A touch stylus and a small camera ride on a robot's tool face. One part carries both, and the complete tool is fitted and removed as a unit.

- Datum: tool face at z = 0, its centre at x = y = 0, tool side down.
- Tool face: Ø31.5 recess 6 mm deep; four M6 threads on a Ø50 circle at 45°, 9.5 mm deep; Ø6.02 pin hole at x = 25, 7 mm deep.
- Stylus post, below and on the centre: top 34 × 22 mm (x × y), with two M4 threads at x = ±9, 12 mm deep.
- Camera carrier, below: top 10 × 30 mm, centred at x = 55.5, with M3 threads at y = ±9, 10 mm deep.
- The M6 screws are driven from below with post and camera in place.
- Loads: taps of 1.3 N and a camera of 105 g. Mass counts against the arm's payload.
- Quantity: 200 a year.

The post's screws have to come from above, where the tool face will cover them. Their heads therefore sink into the centring spigot: Ø7.6 counterbores, 5 mm deep from the spigot's top, hide 4 mm heads. The spigot is Ø31.45 × 4 and fits the recess with 0.05 mm of play.

The plate is 92 × 63 × 12 mm. It is as wide as the tool face's Ø63 register, and runs out to x = 60.5 so that it covers the camera carrier. The M6 heads sit in Ø11 counterbores 6.5 mm deep, open from below. Their edges clear the post by 17.7 − 5.5 − 11 = 1.2 mm, so a key gets past.

A Ø5.98 hole holds a pressed pin that fixes the tool's angle. The loads are tiny; the sunk screw heads set the thickness. Plate and spigot are milled from one 6061 block, which keeps the holes true to the spigot, and are left bright.

CAD program (build123d, mm):

```python
"""Tool plate."""

import math
from functools import cache
from build123d import *

CLEAR = {2: 2.4, 2.5: 2.9, 3: 3.4, 4: 4.5, 5: 5.5, 6: 6.6, 8: 9}  # ISO 273, medium
COUNTERBORE = {3: 6, 4: 7.6, 5: 9.5, 6: 11, 8: 14}
PILOT_PLAY = 0.05
LEAD_IN = 0.4
DOWEL = 6
ISO_CIRCLE = 50
ISO_REGISTER = 63
ISO_RECESS = 31.5
TOOL_PLATE = (92, 63, 12)
POST_SCREWS = 18
CAMERA_BRACKET, BRACKET_SCREWS = (10, 30, 32), 18
BRACKET_X = TOOL_PLATE[0] - ISO_REGISTER / 2 - CAMERA_BRACKET[0] / 2
ON_FLOOR = (Align.CENTER, Align.CENTER, Align.MIN)
HANGING = (Align.CENTER, Align.CENTER, Align.MAX)


def polar(radius, degrees):
    return radius * math.cos(math.radians(degrees)), radius * math.sin(math.radians(degrees))


def circle_of(diameter, count, start=0):
    return [polar(diameter / 2, start + k * 360 / count) for k in range(count)]


def pair(span, y=0):
    return [(-span / 2, y), (span / 2, y)]


def above(z):
    """A face that looks up; places on it are (x, y)."""
    return Plane.XY.offset(z)


def below(z=0):
    """A face that looks down; places on it are (x, -y)."""
    return Plane((0, 0, z), (1, 0, 0), (0, 0, -1))


def holes(face, places, diameter, depth):
    with Locations(face), Locations(*places):
        Cylinder(diameter / 2, depth, align=HANGING, mode=Mode.SUBTRACT)


def counterbores(face, places, screw, depth, sink):
    holes(face, places, CLEAR[screw], depth)
    holes(face, places, COUNTERBORE[screw], sink)


@cache
def make_tool_plate():
    length, width, thick = TOOL_PLATE
    with BuildPart() as plate:
        with BuildSketch():
            with Locations(((length - width) / 2, 0)):
                RectangleRounded(length, width, 5)
        extrude(amount=-thick)
        Cylinder((ISO_RECESS - PILOT_PLAY) / 2, 4, align=ON_FLOOR)
        chamfer(plate.edges().sort_by(Axis.Z)[-1], LEAD_IN)
        counterbores(below(-thick), circle_of(ISO_CIRCLE, 4, 45), 6, thick, 6.5)
        counterbores(above(4), pair(POST_SCREWS), 4, thick + 4, 5)
        counterbores(above(0), [(BRACKET_X, y) for y, _ in pair(BRACKET_SCREWS)], 3, thick, 3.5)
        holes(above(0), [(ISO_CIRCLE / 2, 0)], DOWEL - 0.02, 6)
    return plate.part


result = make_tool_plate()
```
